Every pivot of our seatpost linkage needs a pin, four per post, so 120,000 a year. Measure from the outer face of the fork's far ear.

That ear is 7.9 mm thick, bored 8.00 mm, with a 90° countersink 11.6 mm across. The inner member turns between 8 and 28 mm on two plastic bushes of 8 mm bore. The near ear has a blind 8 mm bore whose floor is at 32 mm. An M5 screw comes through that floor and reaches 9 mm beyond it into the pin.

The pin must be fixed in both ears, must not pull them together when the screw is tightened, and must come out again in a workshop. It carries 5.5 kN across, shared by the ears, while the member rocks through 33°. The bushes run dry, in rain and salt.

A ground stainless pin gives dry plastic bushes a smooth journal that resists rust. I use 304, cold headed with its socket, then drilled, tapped and ground.

The journal is 7.97 mm, 0.03 mm under the bush bore. Below the head a seat of 8.02 mm is a press fit in the far ear, for about 5 mm of its depth. The pin is 32.2 mm long, so its end lands on the near ear's floor while its head is still 0.2 mm clear of the countersink. The screw then clamps pin and near ear only, and the fork keeps its width.

The tapped end is weakest: freely supported, it sees about 2,750 × 5.8/42 = 380 MPa in bending. Soft 304 yields sooner, so drawn wire and a test are needed. The thread starts after a plain mouth 1.5 mm deep and runs to 11 mm, 2 mm past the screw's tip. Slackening the screw and tapping on it drives the pin out of its press fit.

CAD program (CadQuery, mm):

```python
"""Axle. z = 0 is the top of its head, 0.2 mm outside the far ear's outer face; the pin runs from there to -z."""

import math

import cadquery as cq

WIDE = 36
BUSH_BORE = 8
CAP_D, CAP_RIM, SOCKET, SOCKET_DEPTH = 11, 0.3, 4, 2.2  # heads of axles and pivot screws
SINK_D = CAP_D + 2 * CAP_RIM
THREAD = 5
TAP_DRILL = 4.2
SCREW_HOLE = 5.3
EAR_FLOOR, CAP_GAP = 4, 0.2  # thickness of the near ear's floor, under its blind bore; the axle's head stays clear of its countersink
AXLE_D, AXLE_L = BUSH_BORE - 0.03, WIDE - EAR_FLOOR + CAP_GAP
AXLE_SEAT_D, AXLE_SEAT_L = BUSH_BORE + 0.02, 7  # the press fit
RUN_OUT_L, AXLE_TAPPED, AXLE_DRILLED = 1.5, 11, 13.5  # a plain mouth clears the screw's neck


def capped(shank):
    """A pin under a countersunk socket head whose top is at z = 0; shank: (r, z) from the head to the tip."""
    neck = shank[0][0]
    pin = (
        cq.Workplane("XZ")
        .polyline([(0, shank[-1][1]), *shank[::-1], (neck, neck - SINK_D / 2), (CAP_D / 2, -CAP_RIM), (CAP_D / 2, 0), (0, 0)])
        .close()
        .revolve(360, (0, 0, 0), (0, 1, 0))
    )
    socket = cq.Workplane("XY").polygon(6, SOCKET / math.cos(math.pi / 6)).extrude(-SOCKET_DEPTH)
    return pin.cut(socket)


axle = capped([(AXLE_SEAT_D / 2, -AXLE_SEAT_L), (AXLE_D / 2, -AXLE_SEAT_L - 0.5), (AXLE_D / 2, 0.3 - AXLE_L), (AXLE_D / 2 - 0.3, -AXLE_L)])
for diameter, depth in ((SCREW_HOLE, RUN_OUT_L), (THREAD, AXLE_TAPPED), (TAP_DRILL, AXLE_DRILLED)):
    axle = axle.cut(cq.Workplane("XY", origin=(0, 0, -AXLE_L)).circle(diameter / 2).extrude(depth))

result = axle
```
